The front of a guitar's head needs a hard, dark facing that hides the neck's plain wood and carries the flanges of six tuner bushings. The head is flat. From the centre line and the head's lower edge, its half outline runs through (21.45, 0), (21.45, 7), (31, 35.5) and (35.3, 171) mm; the two middle corners are rounded to 25 mm and the tip's to 3. Bushings that need 8.5 mm holes stand at (19.5, 47), (19, 89.5) and (21, 132) on both sides, with flanges 11.5 mm across. The head's wood is 13.5 mm thick, and the tuners allow up to 16 in all. It gets handled and varnished. We use 3,000 a year.

Rosewood gives the dark colour right through, so a knock does not show pale wood, and it is harder than the neck under the bushing flanges.

At 1.5 mm it brings the head to 15 mm, inside the tuners' 16. It is a flat sheet with the head's full outline, glued over the whole face, so no edge is left standing free.

The outline and all six 8.5 mm holes are cut before gluing. The holes match the head's own, so the bushings can be pressed straight through both layers. The varnish goes on later, over head and facing together, and seals the glue line at the edge.

The part in FreeCAD (millimetres):

```python
"""Head veneer. The origin is on the centre line at the head's lower edge; the tip points to -y, and the glue face is z = 0."""

import FreeCAD as App
import Part
from FreeCAD import Vector

NUT_W = 42.9
HEAD_L = 171
VENEER_T = 1.5
TIP_R = 3
HEAD_EDGE = [(NUT_W / 2, 0), (NUT_W / 2, -7), (31, -35.5), (35.3, -HEAD_L)]
POSTS = [(19.5, -47), (19, -89.5), (21, -132)]
POST_HOLE = 8.5
TUNERS = [(-x, y) for x, y in POSTS] + POSTS[::-1]  # treble to bass


def both_sides(half):
    return half + [(-x, y) for x, y in half[::-1]]


def upright_edges(shape, y_min, y_max):
    return [
        e
        for e in shape.Edges
        if e.BoundBox.ZLength > VENEER_T / 2 and y_min < e.CenterOfMass.y < y_max
    ]


points = [Vector(x, y, 0) for x, y in both_sides(HEAD_EDGE[::-1])]
outline = Part.makePolygon(points + points[:1])
veneer = Part.Face(outline).extrude(Vector(0, 0, VENEER_T))
veneer = veneer.makeFillet(25, upright_edges(veneer, -HEAD_L + 1, -1))
veneer = veneer.makeFillet(TIP_R, upright_edges(veneer, -HEAD_L - 1, -HEAD_L + 1))

holes = [
    Part.makeCylinder(POST_HOLE / 2, VENEER_T + 2, Vector(x, y, -1))
    for x, y in TUNERS
]
veneer = veneer.cut(holes)

result = veneer
Part.show(result)
```
